Two M6 screws pull a thruster's fin against a folding arm on a survey boat. Their button heads, about 11 mm across, come up from the arm's far side, and they need something to bear on.

The arm is a 20 mm square aluminium tube with a 1.5 mm wall. The screws pass through two of its 10 mm holes, 60 mm apart on the tube's centre line. Plastic pegs, 9.5 mm across and bored for the screws, fill these holes and end flush with the tube's face.

If someone lifts the fin's outer edge with 50 N, 169 mm from the farther screw, the nearer one is pulled with 50 x 169 / 60 = 141 N, on top of its tightening. The arm gets wet. Twenty a year.

An 11 mm head over a 10 mm hole would rest on a plastic peg and a ring of metal only about 0.5 mm wide, in a 1.5 mm wall. Tightening alone could pull it in. A plate under both heads bridges the holes and spreads the load over the tube's face and the ends of the pegs, which help to keep the tube from being squeezed.

It is aluminium 5052-H32, which gets on with the aluminium tube in the wet, 3 mm thick, laser cut, tumbled and anodised. At 141 N the thickness isn't critical; it is there for the tightening force.

The plate is 20 mm wide, flush with the tube, so nothing sticks out to catch a lead. It is 80 mm long, 10 mm past each screw, with 4 mm corners. The holes are 6.6 mm, which leaves each head a bearing ring about 2 mm wide. One plate for both screws also can't spin while they are tightened.

The model, in CadQuery:

```python
"""Clamp plate. Bridges the holes of the arm under the fin's screws.

x and y are the boat's: the tube's centre line lies at x = 495, along y. The screws' heads bear on z = 0, and the tube lies on z = 3.
"""

import cadquery as cq

PLATE = 3
M6_CLEAR = 6.6
TUBE = 20
ARM_PIVOT = (495, -184, 339)
FIN_SCREW_Y = (-4, 56)

FIN_HOLES = [(ARM_PIVOT[0], y) for y in FIN_SCREW_Y]

plate = (
    cq.Workplane("XY")
    .center(ARM_PIVOT[0], sum(FIN_SCREW_Y) / 2)
    .rect(TUBE, FIN_SCREW_Y[1] - FIN_SCREW_Y[0] + TUBE)
    .extrude(PLATE)
    .edges("|Z")
    .fillet(4)
)
holes = cq.Workplane("XY").pushPoints(FIN_HOLES).circle(M6_CLEAR / 2).extrude(PLATE)

result = plate.cut(holes)
```
